An O-ring of 3 mm cord seals a sliding 4 mm needle against hot melt at 20 bar and up to 230 °C. It sits in a 9 mm bore. Behind it is a nut with a 4.3 mm hole, and ahead is a floor with a hole of the same size. Without support the soft ring would creep into those gaps.

I want one supporting ring on each side of it, both alike. From the floor to the nut there is 7.5 mm for all three. Remember that rubber swells a good deal with heat and needs somewhere to go. The needle moves 3 mm each way, every shot, and must not be scored or gripped hard. We use two per gun, so 80 a year.

PTFE is the natural choice: it stands the heat, slides on steel without grease and can't scratch the needle. I turn the ring from rod and ream its bore.

It is 8.9 mm outside and 4.1 mm inside. Cold, that is 0.05 mm clear all round, so it drops in easily. Hot, PTFE grows more than the metal and closes the gap just when the rubber is softest. How much drag that adds must be tested.

Thickness follows from the room for the O-ring. Two rings of 2 mm leave it 3.5 mm, a space of 2.5 x 3.5 = 8.75 mm² for 7.07 mm² of cord, about 81 % full. At 2.25 mm each it would be 94 % full before it is even warm. One outer edge has a 0.3 mm chamfer to enter the bore.

CAD program (FreeCAD, mm):

```python
"""Backup ring."""

import FreeCAD as App
import Part
from FreeCAD import Vector

PACKING_D = 9
BACKUP_T = 2
NEEDLE_D = 4


def make_ring(outside, inside):
    points = [Vector(r, 0, z) for r, z in outside + inside[::-1]]
    profile = Part.Face(Part.makePolygon(points + points[:1]))
    return profile.revolve(Vector(0, 0, 0), Vector(0, 0, 1), 360)


def tube(d, bore, length, edge=0.5):
    return [(d / 2 - edge, length), (d / 2, length - edge), (d / 2, 0)], [(bore / 2, length), (bore / 2, 0)]


BACKUP = tube(PACKING_D - 0.1, NEEDLE_D + 0.1, BACKUP_T, 0.3)

result = make_ring(*BACKUP)
Part.show(result)
```
